This plate closes the right end of a mulcher's cutting head and carries one end of the rotor. All places are from the rotor's axis, forward and up. The flails sweep a radius of 140 mm. Inside the plate sits a 96 mm bearing housing with four M8 holes on a 39.5 mm radius, which can be turned to any angle. A 25 mm shaft passes out through the plate, and a pulley hub of 38 mm is pushed onto it from outside. The belt guard's 6 mm spacer lies against the plate's outside, held by the same four M8 screws. It has a tongue 46 mm wide, which points down and back, 58 degrees below the horizontal, and reaches 178 mm from the axis. The rotor must come out sideways to its axis, complete with bearings. The ground roller's rod takes an M12 screw at (-243, -108) and loads it with up to 1 kN. Three M8 liner screws sit at (140, -77), (248, -49) and (291, 48). The hood's sheet runs straight between (-203, -10), (-203, 62), (-169, 113), (-69, 169), (65, 168), (190, 89) and (343, 77). The ground is at -190 when the head is set to cut at 50 mm. At the lowest cut, 30 mm, it comes up to about -171 under the plate's lowest corner. Make 200 a year.

The difficulty is getting the rotor out of a welded head. A round hole alone would trap the shaft, so a 28 mm slot runs from the rotor's axis through the plate's lower edge and lets the 25 mm shaft pass. It points down and back, 58 degrees below the horizontal, and leaves the edge ahead of the ground roller's rod. The ground roller comes off first, and so does the belt guard's spacer. At work the spacer's tongue must be in place, as it closes the slot across the flails' sweep.

The four housing holes straddle the slot at 45 degrees, which leaves 9 mm of steel between hole and slot. A 42 mm hole on the axis clears the 38 mm pulley hub.

The plate is flat 5 mm S235, cut by laser with all its holes. Its upper edge stands a few millimetres outside the hood's sheet and gives the weld a ledge. The lower edge is 22 mm off the ground at a cut of 50 mm, but only about 3 mm at the lowest cut of 30 mm. It has rounded corners, so that it rides over bumps.

The model, in build123d:

```python
"""Right end plate, seen from outside: x forward, y up from the ground at a cut of 50 mm, with the rotor's axis at (1255, 190). The inner face is z = 0."""

from math import cos, radians, sin
from build123d import *

SIDES = (-1, 1)  # right, left
CLEAR = {3: 3.2, 4: 4.5, 6: 6.6, 8: 9, 10: 11, 12: 13.5}
ROTOR = (1255, 190)
PLATE_T = 5
HOUSING_BOLT_R = 39.5
ROTOR_SLOT = 238  # the way the rotor leaves its end plate
HOUSING_TURN = {-1: ROTOR_SLOT, 1: 0}  # the right housing's bolts straddle that way
LINER_BOLTS = ((1395, 113), (1503, 141), (1546, 238))
PLATE_FOOT = ((1200, 22), (1515, 88))
ROCKER = (1012, 82)


def polar(centre, radius, angle):
    return centre[0] + radius * cos(radians(angle)), centre[1] + radius * sin(radians(angle))


ROTOR_BOLTS = {s: [polar(ROTOR, HOUSING_BOLT_R, HOUSING_TURN[s] + angle) for angle in range(45, 360, 90)] for s in SIDES}


def rounded(corners, r=0):
    """A closed outline through (x, y) or (x, y, radius)."""
    face = Face(Wire.make_polygon([c[:2] for c in corners]))
    for c in corners:
        if radius := c[2] if len(c) > 2 else r:
            face = face.fillet_2d(radius, [face.vertices().sort_by_distance((c[0], c[1], 0))[0]])
    return face if face.normal_at().Z > 0 else -face


def holes(d, places):
    with Locations(*places):
        Circle(d / 2, mode=Mode.SUBTRACT)


def slots(length, width, places, angle=0):
    with Locations(*places):
        SlotOverall(length, width, rotation=angle, mode=Mode.SUBTRACT)


def end_plate(s):
    """Outline and holes that both end plates share."""
    with BuildSketch() as plate:
        add(rounded([(992, 62, 10), (1022, 26, 10), *((*p, 20) for p in PLATE_FOOT), (1548, 124, 20), (1604, 272, 3), (1446, 285, 6), (1322, 364, 6), (1184, 365, 6),
                     (1082, 308, 6), (1052, 264, 6), (1000, 258, 6), (976, 204, 6), (994, 168, 10)]))
        holes(CLEAR[8], ROTOR_BOLTS[s] + list(LINER_BOLTS))
        holes(12.5, [ROCKER])
    return plate.sketch


with BuildPart() as plate:
    with BuildSketch():
        add(end_plate(-1))
        holes(42, [ROTOR])
        slots(240, 28, [polar(ROTOR, 110, ROTOR_SLOT)], ROTOR_SLOT)
    extrude(amount=PLATE_T)

result = plate.part
```
